Back half of a switched Type F adapter, with the plug that enters the wall socket. Datum: plug axis and seam plane, +z toward the appliance, y up; mm.

- Wall socket: well 39 across, 17.5 deep, flats 33 apart, guide grooves 5.8 wide.
- Front shell: head radius 24.8, foot at y −51; edge at z 0.2; rebate 0.95 inside the outline, up to z 1.6. Its 6 mm bosses end at z −15.4 on the axis and z 4.6 at (±13, −22).
- Three screws, 2.9 x 25, heads 5.5 x 2.4, 9 mm in those bosses.
- Two pins at x ±9.5: 4.8 shank, 6 x 1.4 collar; tags 7 wide.
- Earth strip 0.8 x 3.5: under the centre screw, 32 across the plug, arms out to y ±20.8.
- Contact carrier's ducts round the strip's arms end at z −8.6, its contact pockets at z −25; contact ears, 4.4 wide, at z −23.
- Switch back: z 2, y −35.7.
- Loads: 150 N push, 54 N pull on the pins, 50 N sideways on a pin 17 mm out from the plug's face.
- Holds live parts: 125 °C ball pressure, flame retardant.
- 300,000 a year.

Flame-retardant PC suits the 125 °C test, and injection moulding along the plug's axis forms body and plug in one piece. Walls are 2 mm, and 1.8 round the plug.

The plug is 20 mm long, so it reaches the bottom of a 17.5 mm well before the body meets the wall. Its flats are 32.2 apart at the root and its guide keys 3.8 wide, which leaves play in the grooves.

Each pin sits in an 8 mm boss, 5.2 tall. The bore is 4.7, so a 4.8 knurl bites, and a step takes the collar's push. The 50 N side load, 20.3 mm from the middle of the 3.8 mm knurled bore, makes 1.0 N·m. At the PC's 60 MPa yield the bore carries 60 x 4.8 x 3.8² / 4 = 1.0 N·m, and the boss's ends, held between collar and riveted tag, another 1.2: about twice the need. The strip gets a groove across the face and a 4.6 wide channel each side; collars carry its slots inward, apart from the live parts.

Tubes with a 3.5 bore meet the front bosses and take the 150 N: 9 MPa at the centre tube's thin end. Ribs seat the carrier and the contact ears. Props stop 0.2 short of the switch, so they never strain it on closing. A lip 0.95 thick and 1.4 tall enters the rebate with 0.1 clearance at its side and 0.2 at its end. At 1.6 tall it would touch the rebate's floor just as the tubes meet their bosses, and a slightly long lip would hold them apart.

The model, in CadQuery:

```python
"""Rear shell."""

import math
import cadquery as cq

HEAD_R, AXIS_H, FOOT_W, FOOT_SAG, CORNER_R = 24.8, 51, 37.4, 1, 5
WAIST = 14  # the flanks leave the round head this many degrees below its widest line
FRONT = 19.5
REAR = 14
REAR_EDGE = 2.5
DRAFT = 0.5
FRONT_DRAFT = 0.75
REAR_DRAFT = 2
WALL, PLUG_WALL, THIN, RIB, LIP, LIP_H, FIT = 2, 1.8, 1.4, 1.3, 1.05, 1.4, 0.1
PLAY = 0.2
PANEL_DEEP = 1
SWITCH_Y = -35.7
CEILING, REAR_INSIDE = FRONT - PANEL_DEEP - WALL, WALL - REAR
WELL_DEEP = 17.5
PITCH = 19
FLOOR = FRONT - WELL_DEEP
FLOOR_BACK = FLOOR - 1.6
PLUG_D, PLUG_L, PLUG_FLATS, KEY_W, CHANNEL_W, EARTH_ACROSS = 37, 20, 32.2, 3.8, 4.6, 32
PIN_D = 4.8
COLLAR_D = 6
COLLAR_T = 1.4
PIN_BOSS_D = 8
PIN_BOSS_H = 5.2
KNURL_BITE = 0.1  # the pin's straight knurl is this much larger than its seat
FACE = -REAR - PLUG_L
PINS = [(-PITCH / 2, 0), (PITCH / 2, 0)]
SCREW_L = 25
BITE = 9
TUBE_BORE = 3.5
BOSS_D = 6
RECESS_D = 6.6
RECESS = 2.6
SCREWS = [(-13, -22), (13, -22)]
MID_JOINT = FACE + RECESS + SCREW_L - BITE  # where the bosses of the two shells meet
LOW_JOINT = -REAR + RECESS + SCREW_L - BITE
STRAP_T = 0.8
ARM_Y = 20.4
HOOK_Y, HOOK_Z, HOOK_L, HOOK_RAMP = 14.6, 12.2, 4.3, 30
LEG_BED, LEG_LIFT, ARM_LEAN = -20, 0.4, 0.4  # a leg leaves its channel's floor at LEG_BED, and its arm leans outward
BRIDGE, LEG_Y = FACE + RECESS + STRAP_T / 2, (EARTH_ACROSS - STRAP_T) / 2
STRAP = [(5, BRIDGE), (LEG_Y, FACE), (LEG_Y, LEG_BED), (LEG_Y + LEG_LIFT, -13.5), (ARM_Y - ARM_LEAN, -9.8),
         (ARM_Y, 4.2), (HOOK_Y, HOOK_Z), (HOOK_Y + HOOK_L * math.tan(math.radians(HOOK_RAMP)), HOOK_Z + HOOK_L)]
CHANNEL_Y, ARM_BACK = LEG_Y - STRAP_T / 2, ARM_Y + STRAP_T / 2
CONTACT_W = 7
CONTACT_Z = -23
EAR_W = 4.4
EAR_SUNK = 2
RAMP = 45
RAMP_L = 5
RAMP_EDGE = 0.5
TILT_ROOM = 1.2
RAMP_H = RAMP_EDGE + RAMP_L * math.tan(math.radians(RAMP))
SHUTTER_Z = FLOOR_BACK - TILT_ROOM - RAMP_H
TRAY = SHUTTER_Z - TILT_ROOM
CARRIER_BACK, POCKET_X, POCKET_Y, SEAT_X = TRAY - 1.1, 13.9, CONTACT_W / 2 + PLAY, (PITCH - EAR_W) / 2
CASE_W = 12.8
CASE_DEEP = 14.5
PROP_X = 10.5


def pull(section, wall, z0, z1, angle=DRAFT):
    """Lofts the section from z0 to z1 and mirrors it to the left; it narrows on the way by the mould's draft."""
    shrink = abs(z1 - z0) * math.tan(math.radians(angle))
    half = cq.Solid.makeLoft([section(z0, wall), section(z1, wall, shrink)], True)
    return cq.Workplane(obj=half).mirror("YZ", union=True)


def both_sides(half):
    return [(-a, b) for a, b in reversed(half)] + half


def outline(z, wall, shrink=0):
    """The right half of the body at the seam: round head, hollow flank and a slightly crowned foot."""
    inset = wall + shrink
    neck = cq.Vector(math.cos(math.radians(WAIST)), -math.sin(math.radians(WAIST)))
    foot_end = cq.Vector(FOOT_W / 2, FOOT_SAG - AXIS_H)
    # centres and radii of the flank and the foot
    flank_r = (foot_end - neck * HEAD_R).Length ** 2 / (2 * (foot_end.dot(neck) - HEAD_R))
    flank = neck * (HEAD_R + flank_r)
    foot_r = ((FOOT_W / 2) ** 2 + FOOT_SAG ** 2) / (2 * FOOT_SAG)
    foot = cq.Vector(0, foot_r - AXIS_H)
    # centre of the rounded corner between them
    span = (foot - flank).Length
    way = (foot - flank).normalized()
    along = (span ** 2 + (flank_r + CORNER_R) ** 2 - (foot_r - CORNER_R) ** 2) / (2 * span)
    across = math.sqrt((flank_r + CORNER_R) ** 2 - along ** 2)
    corner = flank + way * along + cq.Vector(-way.y, way.x) * across

    r, middle = HEAD_R - inset, math.radians((90 - WAIST) / 2)
    return (
        cq.Workplane("XY", origin=(0, 0, z))
        .moveTo(0, r)
        .threePointArc((r * math.cos(middle), r * math.sin(middle)), neck * r)
        .tangentArcPoint(flank + (corner - flank).normalized() * (flank_r + inset), relative=False)
        .tangentArcPoint(foot + (corner - foot).normalized() * (foot_r - inset), relative=False)
        .tangentArcPoint((0, inset - AXIS_H), relative=False)
        .close()
        .val()
    )


def screw_posts(body, places, z0, z1, outer, bore):
    """Adds posts from z0 to z1, cored from their tips."""
    posts = cq.Workplane("XY", origin=(0, 0, z0)).pushPoints(places).circle(outer / 2).extrude(z1 - z0, taper=DRAFT)
    bores = cq.Workplane("XY", origin=(0, 0, z1)).pushPoints(places).circle(bore / 2).extrude(z0 - z1, taper=DRAFT)
    return body.union(posts).cut(bores)


def plug_section(z, wall, shrink=0):
    """A quarter of the plug, with flats, guide keys and earth channels; with a wall, its inside."""
    inset = wall + shrink
    r, flat = PLUG_D / 2 - inset, PLUG_FLATS / 2 - inset
    side, bed = CHANNEL_W / 2 + inset, CHANNEL_Y - inset
    shoulder = (flat, math.sqrt(r ** 2 - flat ** 2))
    rim = (side, math.sqrt(r ** 2 - side ** 2))
    section = cq.Workplane("XY", origin=(0, 0, z))
    if wall:
        section = section.lineTo(flat, 0)
        convex, concave = [shoulder, rim], [(side, bed)]
    else:
        key_y = KEY_W / 2 - shrink
        tip, root = (math.sqrt(r ** 2 - key_y ** 2), key_y), (flat, key_y)
        section = (
            section.lineTo(r, 0)
            .threePointArc((math.sqrt(r ** 2 - key_y ** 2 / 4), key_y / 2), tip)
            .lineTo(*root)
        )
        convex, concave = [tip, shoulder], [root]
    section = (
        section.lineTo(*shoulder)
        .threePointArc((r / math.sqrt(2), r / math.sqrt(2)), rim)
        .lineTo(side, bed)
        .lineTo(0, bed)
        .close()
    )
    face = cq.Face.makeFromWires(section.val())
    for corners, radius in ((convex, 0.5 - shrink), (concave, 0.5 + shrink)):
        vertices = [
            min(face.Vertices(), key=lambda v: (v.Center() - cq.Vector(x, y, z)).Length)
            for x, y in corners
        ]
        face = face.fillet2D(radius, vertices)
    return face.outerWire()


def strap_bed(wall=0):
    """The groove for the earth strap and its screw in the plug's face; with a wall, the ridge behind it."""
    bed = (
        cq.Workplane("YZ")
        .polyline(both_sides([(y, z + STRAP_T / 2 + wall) for y, z in STRAP[:2]] + [(LEG_Y, FACE)]))
        .close()
        .extrude(CHANNEL_W / 2 + wall, both=True)
    )
    if not wall:  # room for the strap's corners
        corner = (
            cq.Workplane("YZ")
            .polyline([(CHANNEL_Y - 2.2, FACE), (LEG_Y, FACE), (LEG_Y, FACE + 3.4), (CHANNEL_Y - 2.2, FACE + 0.9)])
            .close()
            .extrude(CHANNEL_W / 2, both=True)
        )
        bed = bed.union(corner).union(corner.mirror("XZ"))
    recess = (
        cq.Workplane("XY", origin=(0, 0, FACE))
        .circle(RECESS_D / 2 + wall)
        .extrude(RECESS + STRAP_T + wall, taper=REAR_DRAFT)
    )
    return bed.union(recess)


def rear_room():
    """The hollow of the rear shell and its plug."""
    room = pull(outline, WALL, 0, REAR_INSIDE, REAR_DRAFT).faces("<Z").edges().fillet(REAR_EDGE - WALL)
    room = room.union(
        pull(plug_section, PLUG_WALL, REAR_INSIDE, FACE + WALL, FRONT_DRAFT).mirror("XZ", union=True)
    )
    room = room.cut(strap_bed(THIN))
    plug_face = cq.Workplane("XY", origin=(0, 0, FACE))
    bosses = plug_face.pushPoints(PINS).circle(PIN_BOSS_D / 2).extrude(PIN_BOSS_H, taper=DRAFT)
    # ties the pins' bosses to the walls
    tie = cq.Workplane("XY", origin=(0, 0, FACE)).rect(PLUG_FLATS, THIN).extrude(PIN_BOSS_H, taper=DRAFT)
    domes = (
        cq.Workplane("XY", origin=(0, 0, -REAR))
        .pushPoints(SCREWS)
        .circle(RECESS_D / 2 + THIN)
        .extrude(REAR_INSIDE + RECESS + REAR, taper=REAR_DRAFT)
    )
    return room.cut(bosses).cut(tie).cut(domes)


shell = pull(outline, 0, 0, -REAR, REAR_DRAFT).faces("<Z").edges().fillet(REAR_EDGE)
shell = shell.union(pull(plug_section, 0, -REAR, FACE).mirror("XZ", union=True))
shell = shell.cut(rear_room()).cut(strap_bed())

# lip, 0.2 short of the rebate's floor so that the tubes meet their bosses first
lip = pull(outline, WALL - LIP + FIT, 0, LIP_H).cut(pull(outline, WALL, 0, LIP_H, -DRAFT))
shell = shell.union(lip)

# collars that carry the ducts of the strap's arms on to the outside
collar_top = CARRIER_BACK - PLAY
collar_h = collar_top - REAR_INSIDE
collar_section = (
    cq.Sketch()
    .rarray(1, CHANNEL_Y - THIN + ARM_BACK + WALL, 1, 2)
    .rect(CHANNEL_W + 2 * THIN, ARM_BACK + WALL - CHANNEL_Y + THIN)
    .reset()
    .vertices()
    .fillet(0.5)
)
collars = (
    cq.Workplane("XY", origin=(0, 0, REAR_INSIDE))
    .placeSketch(collar_section)
    .extrude(collar_h, taper=DRAFT)
)
# cored where the upper one meets the wall
widening = 2 * collar_h * math.tan(math.radians(DRAFT))
cores = (
    cq.Workplane("XY", origin=(0, ARM_BACK + WALL / 2, collar_top))
    .rarray((CHANNEL_W + RIB) / 2, 1, 2, 1)
    .rect((CHANNEL_W - RIB) / 2 + widening, WALL + 1 + widening)
    .extrude(-collar_h, taper=DRAFT)
)
shell = shell.union(collars.cut(cores))

# slots for the arms
slots = (
    cq.Workplane("XY", origin=(0, 0, -REAR))
    .rarray(1, CHANNEL_Y + ARM_BACK, 1, 2)
    .rect(CHANNEL_W, ARM_BACK - CHANNEL_Y)
    .extrude(CARRIER_BACK + REAR, taper=DRAFT)
)
shell = shell.cut(slots)

# seats for carrier and contacts
for length, top in ((POCKET_X + 1 - SEAT_X, CONTACT_Z - EAR_SUNK - FIT), (EAR_W, CONTACT_Z)):
    seats = (
        cq.Workplane("XY", origin=(0, 0, FACE + WALL))
        .rarray(2 * SEAT_X + length, 2 * POCKET_Y + RIB, 2, 2)
        .rect(length, RIB)
        .extrude(top - FACE - WALL, taper=DRAFT)
    )
    shell = shell.union(seats)

# T-shaped props just clear of the switch's back
for across, width, depth in ((2 * PROP_X, RIB, CASE_W), (2 * PROP_X + 4, 4, RIB)):
    props = (
        cq.Workplane("XY", origin=(0, SWITCH_Y, REAR_INSIDE))
        .rarray(across, 1, 2, 1)
        .rect(width, depth)
        .extrude(CEILING - CASE_DEEP - PLAY - REAR_INSIDE, taper=DRAFT)
    )
    shell = shell.union(props)

shell = screw_posts(shell, [(0, 0)], FACE + RECESS + STRAP_T, MID_JOINT, BOSS_D, TUBE_BORE)
shell = screw_posts(shell, SCREWS, RECESS - REAR, LOW_JOINT, BOSS_D + 2 * FIT, TUBE_BORE)
recesses = (
    cq.Workplane("XY", origin=(0, 0, -REAR))
    .pushPoints(SCREWS)
    .circle(RECESS_D / 2)
    .extrude(RECESS, taper=REAR_DRAFT)
)
shell = shell.cut(recesses)

# stepped seats that grip the pins' knurls
result = (
    shell.copyWorkplane(cq.Workplane(cq.Plane((0, 0, FACE), (1, 0, 0), (0, 0, -1))))
    .pushPoints(PINS)
    .cboreHole(PIN_D - KNURL_BITE, COLLAR_D + PLAY, COLLAR_T, PIN_BOSS_H)
)
```
